We need a hood for the angle gearbox that drives a robot's track carriage. It shields the gearbox's top and upper front from dropped parts, and a grease distributor stands on it.

Datum: centre of the gearbox's underside, x along the track, y toward the motor, z up. The gearbox is 164 (x) × 128 (y) × 112 mm (z), with 2 mm chamfers round its top. It stands on a plate at z = 0, and the motor is flanged to the rear face at y = 64.

Threads in the gearbox: two M5 in the top at x = -50 and -6, y = -20; one M6 in the front face at x = -60, z = 82. The distributor weighs 0.24 kg, has a 56 × 22 mm foot centred at x = -28, y = -20, and is bolted through the hood into the two M5.

The carriage accelerates at up to 19 m/s². Surroundings are oily and dusty. 2,000 a year.

The load is tiny: 0.24 kg × 19 m/s² = 5 N, and the long M5 screws clamp the distributor straight down onto the gearbox. So this is a sheet part. I use 1.5 mm DC01, cut by laser and folded once, which needs no tool of its own at 2,000 a year.

The top is 168 mm wide, 2 mm over the gearbox on each side. It stops 16.5 mm short of the rear face, clear of the motor. The inside bend radius is 1.5 mm, and the gearbox's 2 mm chamfer makes room for it, so both sheets lie flat on the housing.

The front is a 52 mm band across the full width. At the left a 38 mm wide leg runs on down and ends 2 mm above the plate, so the hood never stands on it.

There are three holes: two of 5.5 mm shared with the distributor, and one of 6.6 mm for the M6. With screws in two planes the hood can't swing or lift.

The model, in CadQuery:

```python
"""Gearbox hood."""

import cadquery as cq

CLEAR = {3: 3.4, 4: 4.5, 5: 5.5, 6: 6.6, 8: 9, 10: 11}
GEARBOX = (164, 128, 112)
HOOD_T, HOOD_BAND, HOOD_LEG, HOOD_DEPTH, HOOD_SCREWS = 1.5, 52, 38, 110, [(-60, 82)]
OILER = (56, 22, 33)
OILER_AT = (-28, -20)


def row(middle, pitch, count):
    return [middle + pitch * (k - (count - 1) / 2) for k in range(count)]


def bent(x0, x1, depth, h, t, radius):
    """A sheet that lies on z = 0 for y < 0 and is folded up at y = 0: the flat, the bend, and the leg on y = radius."""
    knee = radius + t
    return (
        cq.Workplane("YZ", origin=(x0, 0, 0))
        .moveTo(-depth, 0)
        .lineTo(0, 0)
        .tangentArcPoint((knee, knee), relative=False)
        .lineTo(knee, knee + h)
        .lineTo(radius, knee + h)
        .lineTo(radius, knee)
        .tangentArcPoint((0, t), relative=False)
        .lineTo(-depth, t)
        .close()
        .extrude(x1 - x0)
    )


def make_gearbox_hood():
    """Top and front of the gearbox's hood, each measured from the bend; the hood is drawn on its back."""
    half, h = GEARBOX[0] / 2 + 2, GEARBOX[2] - HOOD_T - 2
    top = cq.Workplane("XY")
    leg = cq.Workplane("XZ", origin=(0, 2 * HOOD_T, 2 * HOOD_T))
    holes = [(x, GEARBOX[2] - HOOD_T - z) for x, z in HOOD_SCREWS]
    oiler = [(x, GEARBOX[1] / -2 + HOOD_T - OILER_AT[1]) for x in row(OILER_AT[0], OILER[0] - 12, 2)]
    return (
        bent(-half, half, HOOD_DEPTH, h, HOOD_T, HOOD_T)
        .copyWorkplane(leg)
        .moveTo(HOOD_LEG - half, HOOD_BAND)
        .rect(2 * half - HOOD_LEG, h - HOOD_BAND, centered=False)
        .cutBlind(HOOD_T)
        .copyWorkplane(leg)
        .pushPoints(holes)
        .circle(CLEAR[6] / 2)
        .cutBlind(HOOD_T)
        .copyWorkplane(top)
        .pushPoints(oiler)
        .circle(CLEAR[5] / 2)
        .cutBlind(HOOD_T)
    )


result = make_gearbox_hood()
```
